- Lower rear body of a robotic mower: covers the surroundings of both drive wheels and the tail, and keeps feet away from the cutter.
- Datum: the ground under the rear axle. x runs to the rear.
- Wheels: radius 122 mm about z = 122, from y = 211 to 249 on each side. The body floats 10 mm each way against them.
- Frame: its top is at z = 201, with screw bosses at x = -45 and +25, y = ±181.
- Bumper: its ends are screwed on from below at x = -174, y = ±238, z = 61.6.
- Rear cover: 3 mm thick. It ends at z = 168 on the sides and at z = 203 across the tail, where it reaches x = 187 on the centreline. Rain must run off over the joint.
- Knocks: 16 kg reversing at 0.5 m/s, 2 J.
- Tall grass, stones, sun. 40,000 a year.

Arches and tail could be three pieces, but as one moulding they need no joints where grass and knocks arrive, and one tool makes them. Polypropylene bends under a 2 J knock instead of cracking. The wall is 3 mm in the tail and over the tyres. Ahead of and behind each wheel, however, the arch slants: an inside set in by an even 3 mm would thin it from 4 mm at its lip to about 1.5 mm at its inner edge, and the tail would join it where it is only about 1.6 mm thick. The arch's inside is therefore drawn in 2.3 mm further at that edge, so that 3 mm or a little more stands there too.

The wheel openings follow the float. At axle height they stand 18 mm ahead of the tyre and 15 mm behind it, so more than 4 mm remains when the body has moved its full 10 mm. Over the tyre, where it hardly moves, about 9 mm is enough. The openings are cut right through the side, so the body can also shift sideways past the wheel.

Between z = 160 and 167 the tail steps in by about 12 mm. Its upper edge, at z = 207, then lies inside the rear cover and overlaps it by 4 mm across the tail, so that the cover sheds water over the joint.

Shelves 4.5 mm thick rest on the frame, with two screws on each side. A ribbed boss at each front foot takes the bumper's end. The tail stops 70 mm above the ground, clear of most grass.

The part in CadQuery (millimetres):

```python
"""Rear skirt. Both wheel arches and the rear skirt, in one moulding."""

import math
import cadquery as cq

WALL = 3
DRAFT = 1                      # degrees, where nothing else is said
BIG = (4.2, 3.4, 12, 9, 4.8)
DECK_Z = 204
BUMPER_FOOT = 56
HEEL_SCREW = (-174, 238)
HEEL_Z = BUMPER_FOOT + 5.6
ARCH_OPEN = [(-143, 45), (-140, 122), (-122, 184), (-72, 235), (-2, 253), (68, 238), (120, 190), (137, 124), (140, 45)]
ARCH_LIP = [(-153, 45), (-150, 124), (-131, 190), (-78, 244), (-2, 263), (74, 247), (131, 195), (150, 126), (153, 45)]
ARCH_FLARE = [(-181, 45), (-177, 130), (-152, 200), (-86, 250), (-2, 265), (82, 246), (149, 201), (176, 132), (180, 45)]
ARCH_Y, ARCH_TOE, ARCH_INNER_Y = 251.5, 2.6, 193
ARCH_NARROWING = 0.0043        # share of its length by which the inside is shorter at the inner edge, for each mm of wall: the arch slants there
SKIRT_FOOT, SKIRT_CORNER = 70, 20
SKIRT = [(60, 215, 181, 212), (160, 210, 176, 208), (167, 196, 165, 200), (207, 193, 162, 198)]
SKIRT_PAD = (150, 190, 146)    # raised field on the skirt: half widths at top and foot, height of its top
FRAME_TOP = DECK_Z - WALL
ARCH_SCREWS = [(-45, 181), (25, 181)]
SHELF_T = 4.5


def tan(degrees):
    return math.tan(math.radians(degrees))


def both(*points):
    """The points (x, y) with their twins on the other side."""
    return [(x, side * y) for x, y in points for side in (-1, 1)]


def whole(half):
    """A symmetric outline from its half on +y."""
    return list(half) + [(p[0], -p[1], *p[2:]) for p in half[::-1] if p[1]]


def inset(corners, d):
    """The polygon with each side moved inward by d."""
    p = [cq.Vector(c[0], c[1], 0) for c in corners]
    turn = math.copysign(1, sum(a.cross(b).z for a, b in zip(p, p[1:] + p[:1])))
    normals = [cq.Vector(0, 0, turn).cross((b - a).normalized()) for a, b in zip(p, p[1:] + p[:1])]
    moved = [q + (n + m) * (d / (1 + n.dot(m))) for q, n, m in zip(p, normals[-1:] + normals, normals)]
    return [(q.x, q.y, *c[2:]) for q, c in zip(moved, corners)]


def blended(corners, at):
    """A closed outline through corners (u, v, blend), each eased by a parabola that starts 'blend' before it."""
    p, n = [at.toWorldCoords((c[0], c[1], 0)) for c in corners], len(corners)
    blend = [c[2] if len(c) > 2 else 0 for c in corners]

    def end(i, j):
        return end(j, i) if blend[i] is None else p[i] + (p[j] - p[i]).normalized() * blend[i]

    edges = []
    for i in range(n):
        j = (i + 1) % n
        if blend[i] != 0:
            edges.append(cq.Edge.makeBezier([end(i, (i - 1) % n), p[i], end(i, j)]))
        if None not in (blend[i], blend[j]):
            edges.append(cq.Edge.makeLine(end(i, j), end(j, i)))
    return cq.Wire.assembleEdges(edges)


def stack(*wires):
    return cq.Workplane(obj=cq.Solid.makeLoft(list(wires), True))


def twins(half):
    """The shape with its mirror image on the other side."""
    return half.mirror("XZ", union=True)


def tail_plan(row, d, front, splay):
    z, middle, x, y = row
    corners = whole([(front, y + splay * (x - front), 0), (x, y, 26), (middle, 0, None)])
    return blended(inset(corners, d), cq.Plane.XY(origin=(0, 0, z)))


def arch_wire(points, y, lean, toe=0, d=0):
    """An arch's line, d further in, in an upright plane that passes y under the axle, leans inward, and toes in toward the rear."""
    def place(x, z):
        return cq.Vector(x, y - z * tan(lean) - x * tan(toe), z)

    spots = [place(x, z) for x, z in inset(points, d)[1:-1]]
    feet = [place(x + d * math.copysign(1, -x), z) for x, z in (points[0], points[-1])]
    ways = [(spots[0] - feet[0]).normalized(), (feet[1] - spots[-1]).normalized()]
    bow = cq.Edge.makeSpline(spots, tangents=[w * 70 for w in ways], parameters=[float(i) for i in range(len(spots))], scale=False)
    return cq.Wire.assembleEdges([
        cq.Edge.makeLine(feet[0], spots[0]),
        bow,
        cq.Edge.makeLine(spots[-1], feet[1]),
        cq.Edge.makeLine(feet[1], feet[0]),
    ])


def arch(d=0):
    """The outer form of the wheel arch on +y, or with d its inside."""
    flare = [(x * (1 - ARCH_NARROWING * d), z) for x, z in ARCH_FLARE]      # keeps the slanting wall from thinning
    return stack(arch_wire(ARCH_LIP, ARCH_Y - d, DRAFT, ARCH_TOE, d), arch_wire(flare, ARCH_INNER_Y + d, -DRAFT, 0, d))


def skirt(d=0):
    """The outer form of the rear skirt with its raised field, or with d its inside."""
    rows = [(z + d * shift, *rest) for (z, *rest), shift in zip(SKIRT, (-1, -0.6, -0.6, 1))]
    top, foot, z = SKIRT_PAD
    low, middle, x, y = SKIRT[0]
    field = [(low - d, middle + 1.7, x + 1.7, y), (z - 8 - d / 2, middle + 0.5, x + 0.5, y - 1), (z + 4 - d / 2, middle - 6, x - 6, y - 6)]
    limits = [
        blended(
            [(-foot - w, 50), (foot + w, 50), (top + w - 6, z + 10), (-top - w + 6, z + 10)],
            cq.Plane.YZ(origin=(at, 0, 0)),
        )
        for at, w in ((165, 8 - d), (220, -22 - d))
    ]
    raised = stack(*[tail_plan(row, d, 140, 0) for row in field]).intersect(stack(*limits))
    body = stack(*[tail_plan(row, d, 132 - 3 * d - (SKIRT[-1][0] - row[0]) * tan(15), 0.04) for row in rows])      # its front leans, for the mould's shut-off
    return body.union(raised)


x0, x1 = ARCH_SCREWS[0][0] - 14, ARCH_SCREWS[1][0] + 14
opening = stack(arch_wire(ARCH_OPEN, ARCH_Y + 9, DRAFT, ARCH_TOE, -1), arch_wire(ARCH_OPEN, ARCH_Y - 5, DRAFT, ARCH_TOE, 0.5))
well = stack(
    arch_wire(ARCH_FLARE, ARCH_INNER_Y - 2, -DRAFT, 0, WALL + 3.5),
    arch_wire(ARCH_FLARE, ARCH_INNER_Y + 4, -DRAFT, 0, WALL + 5),
).intersect(cq.Workplane().box(600, 600, FRAME_TOP, centered=(True, True, False)))
heel, corner = (HEEL_SCREW[0] + 14.2, HEEL_SCREW[1]), ARCH_OPEN[-1][0] - 1.5
foot = [(-300, 0), (300, 0), (300, SKIRT_FOOT), (corner, SKIRT_FOOT, SKIRT_CORNER), (corner - 1, SKIRT_FOOT + SKIRT_CORNER + 2), (0, SKIRT_FOOT), (0, BUMPER_FOOT), (-300, BUMPER_FOOT)]
side = cq.Plane.XZ(origin=(0, 300, 0))
under = cq.Workplane(side).add(blended(foot, side)).toPending().extrude(600)

part = (
    twins(arch())
    .union(skirt())
    .cut(twins(arch(WALL)))
    .cut(skirt(WALL))
    .cut(twins(opening))
    .cut(twins(well))
    .cut(under)
)

# Shelves on the shell frame, and bosses for the bumper's heels
heel_length = heel[0] + 6 - HEEL_SCREW[0]
heel_room = (
    cq.Workplane(origin=(HEEL_SCREW[0] + heel_length / 2, heel[1], BUMPER_FOOT - 1))
    .rect(heel_length, 8)
    .extrude(HEEL_Z - BUMPER_FOOT + 1, taper=15)
)
shelf = cq.Workplane(origin=(x0, 173, FRAME_TOP)).box(x1 - x0, ARCH_INNER_Y + 5 - 173, SHELF_T, centered=False)
boss = cq.Workplane(origin=(*HEEL_SCREW, HEEL_Z)).circle(9.6 / 2).extrude(15, taper=DRAFT)
rib = (
    cq.Workplane(origin=((HEEL_SCREW[0] + heel[0]) / 2, heel[1], HEEL_Z))
    .rect(heel[0] - HEEL_SCREW[0], 3)
    .extrude(14, taper=0.6)
)
bores = (
    cq.Workplane(origin=(0, 0, FRAME_TOP - 1))
    .pushPoints(both(*ARCH_SCREWS))
    .circle(BIG[4] / 2)
    .extrude(SHELF_T + 2)
)
# The pilot hole of the heel screw with its lead-in
r, depth = BIG[1] / 2, BIG[2]
pilot = (
    cq.Workplane("XZ", origin=(*HEEL_SCREW, HEEL_Z))
    .polyline([(0, 0), (r + 0.4, 0), (r, 0.5), (r, depth), (0, depth)])
    .close()
    .revolve(360, (0, 0, 0), (0, 1, 0))
)

result = (
    part.cut(twins(heel_room))
    .union(twins(shelf))
    .union(twins(boss.union(rib)))
    .cut(bores)
    .cut(twins(pilot))
)
```
